This is the middle body of a flameproof servo motor. It holds the wound stator and joins the two end housings. Sizes are in mm, measured back from its front face, with x across and y up from the shaft axis.

- Length 162; 1,500 a year.
- Front shield: spigot 70.94 x 17. Rear housing: spigot 72.94 x 17. Both are flame joints with O-rings.
- Stator: 72.1 diameter, from 49 to 129, fitted from the rear and held by shrinkage. Its 69 mm front cap reaches forward to 41 and has an outer notch 2.2 wide, its floor 33.1 from the axis, 15° from straight down toward -x, for clocking.
- Four M4 tie bolts pass at (±37, ±22.5), outside the pressure space.
- A 3 mm dowel enters 10 mm at each end, at (21.5, 38).
- M5 earth screw on top, at x -22, 6.5 back.
- M6 mounting bolts at (±35.4, ±35.4) in front need key access from behind.
- 15 bar test; at least 3 mm of metal round blind holes.

One section can serve the whole length, so this is a 6063-T6 extrusion, 87 mm square, sawn and bored. Its corners are cut back 16 mm with an 8 mm radius, which leaves the mounting bolts a channel for the key.

Six hollow ducts lie in the section, and the tie bolts run through four of them. The two places at the top stay solid for the earth screw and the dowels. Apart from the lead-in chamfers at the mouths, at least 3 mm stands between duct and bore: 1.5 MPa x 36.5 / 3 gives about 18 MPa in the test.

The bore steps from 73 at the rear to 72 at the stator and 70 ahead of it, so the stator drops in from behind onto a 1 mm shoulder. Heating by 160 K opens the seat by about 0.26 mm, against 0.1 mm of interference.

A 2 mm rib is extruded in the bore. Boring leaves it only in the 70 mm bore ahead of the shoulder, where the cap's notch finds it. Joint bores and stator seat are H7.

CAD program (build123d, mm):

```python
"""Stator housing. z = 0 on its front face and +z points forward, so its rear end is at z = -162.

STACK_X and EARTH_X count from the motor's mounting face, which lies FLANGE_T in front of that.
"""

import math
from build123d import *

FLANGE_T = 9
HOUSING, HOUSING_L, HOUSING_R = 87, 162, 1.2
RELIEF, RELIEF_R = 16, 8  # corner channels, for a key on the mounting bolts
EARTH_X = -15.5
EARTH_Y = -22
SHIELD_JOINT_D = 71
JOINT_D = 73
FLAME_WALL = 3  # least metal between a screw's hole and the enclosure's inside, IEC 60079-1
SOCKET_L = 17.5
LEAD_IN = 0.5
INSERT_D = 4.9
PITCH = {3: 0.5, 4: 0.7, INSERT_D: 0.7, 5: 0.8, 16: 1.5, 20: 1.5}
EARTH_HOLE = (5, 9, 10.3)
DOWEL_AT = (21.5, 38)
DOWEL_L = 16
DOWEL_IN = 6
DOWEL_SLIP = (3.2, DOWEL_L - DOWEL_IN + 1)  # easy on the dowels: the spigots centre the housing, the dowels only clock it
DUCT_WALL, DUCT_R = 2.5, 1.6  # hollow corners of the extrusion
STACK_X, LAM_T, LAMS = -58, 0.5, 160
STACK_L = LAM_T * LAMS
STATOR_D = 72
RAW_BORE = 70
SLOTS = 12
SLOT_ANGLE = 360 / SLOTS
CLOCK_TURN = -3.5 * SLOT_ANGLE
CLOCK_W = 2
CLOCK_R = 33.3
DOWN = (Align.CENTER, Align.CENTER, Align.MAX)


def polar(radius, degrees):
    return radius * math.cos(math.radians(degrees)), radius * math.sin(math.radians(degrees))


def tan(degrees):
    return math.tan(math.radians(degrees))


def rounded_outline(points):
    """A face inside (x, y) and (x, y, corner radius) points."""
    with BuildSketch() as outline:
        with BuildLine():
            Polyline(*[p[:2] for p in points], close=True)
        make_face()
        for x, y, radius in (p for p in points if len(p) == 3):
            fillet(outline.vertices().sort_by_distance((x, y, 0))[0], radius)
    return outline.sketch


def lathe_section(outline, plane=Plane.XZ):
    """Half section inside (diameter, z) and (diameter, z, corner radius) points, to be revolved."""
    return plane * rounded_outline([(d / 2, *rest) for d, *rest in outline])


def both_sides(half):
    """An outline's right half, and its mirror image."""
    return half + [(-p[0], *p[1:]) for p in reversed(half)]


def socket(bore, mouth, way, depth=SOCKET_L):
    """Outline of a spigot's bore, from its mouth inward, with a 27 degree lead-in for the O-ring."""
    return [(bore + 2 * LEAD_IN, mouth), (bore, mouth + way * 2 * LEAD_IN), (bore, mouth + way * depth)]


def blind_hole(d, depth, drill_d, drill_depth, point=118):
    """A tapped or reamed hole from z = 0 downward, with the drilled hole under it."""
    tip = drill_depth + drill_d / 2 / tan(point / 2)
    with BuildPart() as hole:
        revolve(lathe_section([(0, 0), (d, 0), (d, -depth), (drill_d, -depth), (drill_d, -drill_depth), (0, -tip)]), Axis.Z)
    return hole.part


def tapped_hole(m, depth, drill_depth, point=140):
    return blind_hole(m, depth, m - PITCH[m], drill_depth, point)


def drilled_hole(d, depth):
    with BuildPart() as hole:
        revolve(lathe_section([(0, 0), (d, 0), (d, -depth), (0, -depth - d / 2 / tan(59))]), Axis.Z)
    return hole.part


def from_below(x, y, z):
    """Place of a hole that is drilled toward +z."""
    return Location((x, y, z), (180, 0, 0))


STATOR_STOP = STACK_X + FLANGE_T
STOP_RELIEF = (STATOR_D + 0.8, 2)  # keeps the tool's radius off the first lamination
HOUSING_FRONT = [*socket(SHIELD_JOINT_D, 0, -1), (RAW_BORE, -SOCKET_L)]
HOUSING_REAR = [*socket(JOINT_D, -HOUSING_L, 1, HOUSING_L + STATOR_STOP - STACK_L - 3),
                (STATOR_D, STATOR_STOP - STACK_L - 1), (STATOR_D, STATOR_STOP), (RAW_BORE, STATOR_STOP)]


def housing_section():
    """The extrusion: a square with relieved corners, six ducts, two solid corners for the earth screw and dowels, and a rib in its bore."""
    half, flat = HOUSING / 2, HOUSING / 2 - RELIEF
    quarter = [(half, flat, HOUSING_R), (flat, flat, RELIEF_R), (flat, half, HOUSING_R)]
    outline = rounded_outline(both_sides([(x, -y, r) for x, y, r in reversed(quarter)] + quarter))
    x, y, reach, (cos, sin) = half - DUCT_WALL, flat - DUCT_WALL, JOINT_D / 2 + FLAME_WALL, polar(1, 30)
    duct = rounded_outline([(x, y, DUCT_R), ((reach - y * sin) / cos, y, DUCT_R), (x, (reach - x * cos) / sin, DUCT_R)])
    with BuildSketch() as section:
        add(outline)
        Circle(RAW_BORE / 2, mode=Mode.SUBTRACT)
        with PolarLocations(CLOCK_R, 1, CLOCK_TURN):  # boring leaves it only in front of the stator's shoulder
            RectangleRounded(2 * CLOCK_W, CLOCK_W, 0.5, align=(Align.MIN, Align.CENTER))
        for turn in (0, 180, 270):
            for side in (duct, duct.mirror(Plane.XZ)):
                add(side.rotate(Axis.Z, turn), mode=Mode.SUBTRACT)
    return section.sketch


with BuildPart() as housing:
    extrude(housing_section(), amount=HOUSING_L, dir=(0, 0, -1))
    for bore in (HOUSING_FRONT, HOUSING_REAR):
        revolve(lathe_section([(0, bore[0][1]), *bore[:-1], (0, bore[-1][1])]), Axis.Z, mode=Mode.SUBTRACT)
    with Locations((0, 0, STATOR_STOP)):
        Cylinder(STOP_RELIEF[0] / 2, STOP_RELIEF[1], align=DOWN, mode=Mode.SUBTRACT)
    with Locations(Location((*DOWEL_AT, 0)), from_below(*DOWEL_AT, -HOUSING_L)):
        add(drilled_hole(*DOWEL_SLIP), mode=Mode.SUBTRACT)
    with Locations(Location((EARTH_Y, HOUSING / 2, EARTH_X + FLANGE_T), (-90, 0, 0))):
        add(tapped_hole(*EARTH_HOLE), mode=Mode.SUBTRACT)

result = housing.part
```
